- The moving plate of a spring-applied holding brake: springs press it on a friction lining, and a magnet pulls it back by 0.2.
- Datum: shaft axis, angles from the brake's X.
- Magnet side: poles between diameters 11 and 26 and between 42.5 and 54, with about 0.4 mWb to pass from one to the other.
- Same side: six springs, 3.8 across, at radius 24.2, every 60 degrees from 30; 153 N together.
- Other side: lining 37 to 43.2 across.
- Guides: three fixed sleeves, 4.5 across, at radius 24.2, at 60, 180 and 300 degrees. They also take its torque, about 1.1 N m, with little play.
- A 10 mm shaft turns inside; the housing wall round it is about 54.7 across.
- Dry, with lining dust. 20,000 a year.

The flux sets the thickness. It crosses the plate at the inner pole's edge, at a radius of 13, where 3 mm gives 2π x 13 x 3 = 245 mm², or 1.6 T. Two millimetres would need 2.4 T, which mild steel can't carry. DC01 is soft magnetically and blanks cleanly. Both faces are then ground, since 0.2 of travel leaves no room for a bowed plate, and nickel keeps rust off.

At 53.6 across, the plate covers the springs, which reach a radius of 26.1, and clears the wall by about 0.5. A closed hole round a sleeve would leave a rim of only 0.3, so the guides are slots open to the edge, with their mouths rounded. They are 4.6 wide, 0.1 more than the sleeves. The torque puts 1.1/0.0242 = 45 N on the three together. The bore of 11.5 clears the shaft by 0.75.

The part in build123d (millimetres):

```python
"""Armature."""

from math import hypot
from build123d import *

ARMATURE_D = 53.6
ARMATURE_ID = 11.5
ARMATURE_T = 3
SLEEVE_R = 24.2
SLEEVE_D = 4.5
SLEEVE_PLAY = 0.1

with BuildPart() as armature:
    with BuildSketch() as plate:
        Circle(ARMATURE_D / 2)
        with PolarLocations(SLEEVE_R + SLEEVE_D, 3, start_angle=60):
            SlotCenterToCenter(2 * SLEEVE_D, SLEEVE_D + SLEEVE_PLAY, mode=Mode.SUBTRACT)
        fillet([v for v in plate.vertices() if hypot(v.X, v.Y) > ARMATURE_D / 2 - 0.01 and abs(v.Y) > 0.01], ARMATURE_T / 2)
        Circle(ARMATURE_ID / 2, mode=Mode.SUBTRACT)
    extrude(amount=ARMATURE_T)

result = armature.part
```
